- Ties a cross brace to a landing hoop under a 70 kg drone. Four an aircraft, 8,000 a year.
- Datum: the point where the centre lines of hoop and brace cross.
- Hoop: straight 25 mm aluminium tube, 4.4° off square to the brace. Bends of 60 mm radius on either side keep a close-fitting sleeve from being slid on.
- A separate cap closes round the hoop's far side, with two 4.2 x 16 tapping screws 20 mm either side of the brace's axis.
- Brace: 20 mm aluminium tube, its end 17 mm from the datum. A 3.5 mm tapping screw enters it at 48 mm, obliquely from below, up the hoop's slope.
- Load: each leg, splayed 8.5°, pushes outward with 26 N standing; allow three times that on landing.
- Mud, stones, fertiliser, daily hosing.

Since the hoop can't be threaded through a ring, I make half a clamp with a sleeve for the brace. The forces are below 100 N, so glass-filled nylon is ample. It doesn't corrode and moulds in one piece.

The half shell follows the hoop at its 4.4° slant over 54 mm. It stops 0.5 mm short of the split plane, so that with a like gap in the cap the screws grip the tube before the flanges meet. Two 9.5 mm bosses take the screws.

The sleeve points along the mould's opening, reaches 70 mm from the datum and is 28 mm across at its root. Its cored hole needs draft and would hold the tube only at one end. It is therefore moulded undersize and drilled to 20.25 mm, 53 mm deep, which leaves a flat ledge for the brace's end. The lower screw has a flat seat 8 mm wide, cut into the round sleeve.

The part in build123d (millimetres):

```python
"""Brace tee."""

from collections import namedtuple
from math import asin, degrees, radians, tan
from build123d import *

CLAMP_GAP = 0.5
LEG_D = 25
BRACE_D = 20
RAMP = (15, 153, 120)
TEE_L, TEE_SLEEVE, TEE_SEAT, TEE_SCREWS, TEE_PIN = 54, 70, 17, 20, 48
ADD, CUT, KEEP = Mode.ADD, Mode.SUBTRACT, Mode.INTERSECT
X = Vector(1, 0, 0)
Z = Vector(0, 0, 1)
BOTH = (1, -1)
THREAD_PITCH = {3: 0.5, 4: 0.7, 5: 0.8, 6: 1, 8: 1.25, 12: 1.5}
Bore = namedtuple("Bore", "at along d depth kind", defaults=["drill"])  # kind: drill, flat, ream, tap, blind tap


def slope(angle):
    return tan(radians(angle))


def outline(corners):
    """A polygon; a third number rounds that corner."""
    with BuildSketch(mode=Mode.PRIVATE) as sketch:
        flat = [c[:2] for c in corners]
        turn = sum(a[0] * b[1] - a[1] * b[0] for a, b in zip(flat, flat[1:] + flat[:1]))
        Polygon(*(flat if turn > 0 else flat[::-1]), align=None)
        for x, y, r in (c for c in corners if len(c) == 3):
            fillet(sketch.vertices().sort_by_distance((x, y, 0))[0], r)
    return sketch.face()


def oblong(x0, x1, y0, y1, r=0):
    return outline([(x, y, r) if r else (x, y) for x, y in ((x0, y0), (x1, y0), (x1, y1), (x0, y1))])


def prism(face, z0, z1, draft=0, on=Plane.XY):
    """The face extruded from z0 to z1 over a plane, narrowing by the draft as it goes."""
    solid = Solid.extrude(face, Z * abs(z1 - z0))
    if draft:
        solid = solid.draft([f for f in solid.faces() if abs(f.normal_at().Z) < 0.5], Plane.XY, draft)
    return on.location * Pos(0, 0, z0) * (solid if z1 > z0 else solid.mirror(Plane.XY))


def pad(face, z0, z1, draft=0, on=Plane.XY, mode=ADD):
    add(prism(face, z0, z1, draft, on), mode=mode)


def cone(at, along, d, length, draft=0):
    on = Plane(Vector(at), z_dir=Vector(along))
    return Solid.make_cone(d / 2, d / 2 - length * slope(draft), length, on) if draft else Solid.make_cylinder(d / 2, length, on)


def boss(at, along, d, length, draft=0, mode=ADD):
    add(cone(at, along, d, length, draft), mode=mode)


def revolved(profile, at=Pos()):
    return at * Solid.revolve(Plane.XZ * outline(profile), 360, Axis.Z)


def turned(profile, at=Pos(), mode=ADD):
    add(revolved(profile, at), mode=mode)


def drilled(bores):
    for at, along, d, depth, kind in bores:
        r, core = d / 2, (d - THREAD_PITCH.get(d, 0)) / 2
        tip = {"drill": [(0, depth + 0.6 * r)], "blind tap": [(core, depth), (core, depth + d / 2), (0, depth + d / 2 + 0.6 * core)]}.get(kind, [(0, depth)])
        turned([(0, 0), (r, 0), (r, depth), *tip], Plane(Vector(at), z_dir=Vector(along)).location, CUT)


RAMP_SKEW = degrees(asin(RAMP[0] / Vector(RAMP).length))


def tee_half(s, length):
    """A half shell round the slanting hoop, with its flanges and two screw bosses, on the side s of the split."""
    skew = Rot(0, RAMP_SKEW, 0)
    with BuildPart() as half:
        add(skew * cone((0, 0, -50), Z, LEG_D + 7, 100))
        add(skew * prism(oblong(0, s * 4, -30, 30), -50, 50))
        pad(outline([(a * y, b * z, 3) for a, b, rows in ((1, 1, 1), (-1, 1, -1), (-1, -1, 1), (1, -1, -1)) for y, z in ((TEE_SCREWS + 6, 7), (19, TEE_L / 2))[::rows]]), -s * 5, s * 25, 1, Plane.YZ, KEEP)
        for t in BOTH:
            boss((0, t * TEE_SCREWS, 0), X * s, 9.5, length, 1)
        add(skew * prism(oblong(s * CLAMP_GAP, -s * 30, -40, 40), -60, 60), mode=CUT)
    return half.part


def tee_hoop():
    return Rot(0, RAMP_SKEW, 0) * cone((0, 0, -150), Z, LEG_D, 300)


def brace_tee_moulding():
    with BuildPart() as body:
        add(tee_half(1, 14))
        boss((5, 0, 0), X, BRACE_D + 8, TEE_SLEEVE - 5, 0.8)
        add(tee_hoop(), mode=CUT)
        for t in BOTH:
            boss((-1, t * TEE_SCREWS, 0), X, 3.3, 16, -0.6, CUT)
        add(cone((TEE_SLEEVE, 0, 0), -X, BRACE_D - 0.2, TEE_SLEEVE - 8, 1) - Rot(0, RAMP_SKEW, 0) * cone((0, 0, -50), Z, LEG_D + 6, 100), mode=CUT)
    return body.part


def brace_tee_bores():
    return [Bore((TEE_SLEEVE, 0, 0), -X, BRACE_D + 0.25, TEE_SLEEVE - TEE_SEAT, "flat"), Bore((TEE_PIN, 0, -14), Z, 8, 1.5, "flat"), Bore((TEE_PIN, 0, -12.5), Z, 3.7, 4)]


with BuildPart() as body:
    add(brace_tee_moulding())
    drilled(brace_tee_bores())

result = body.part
```
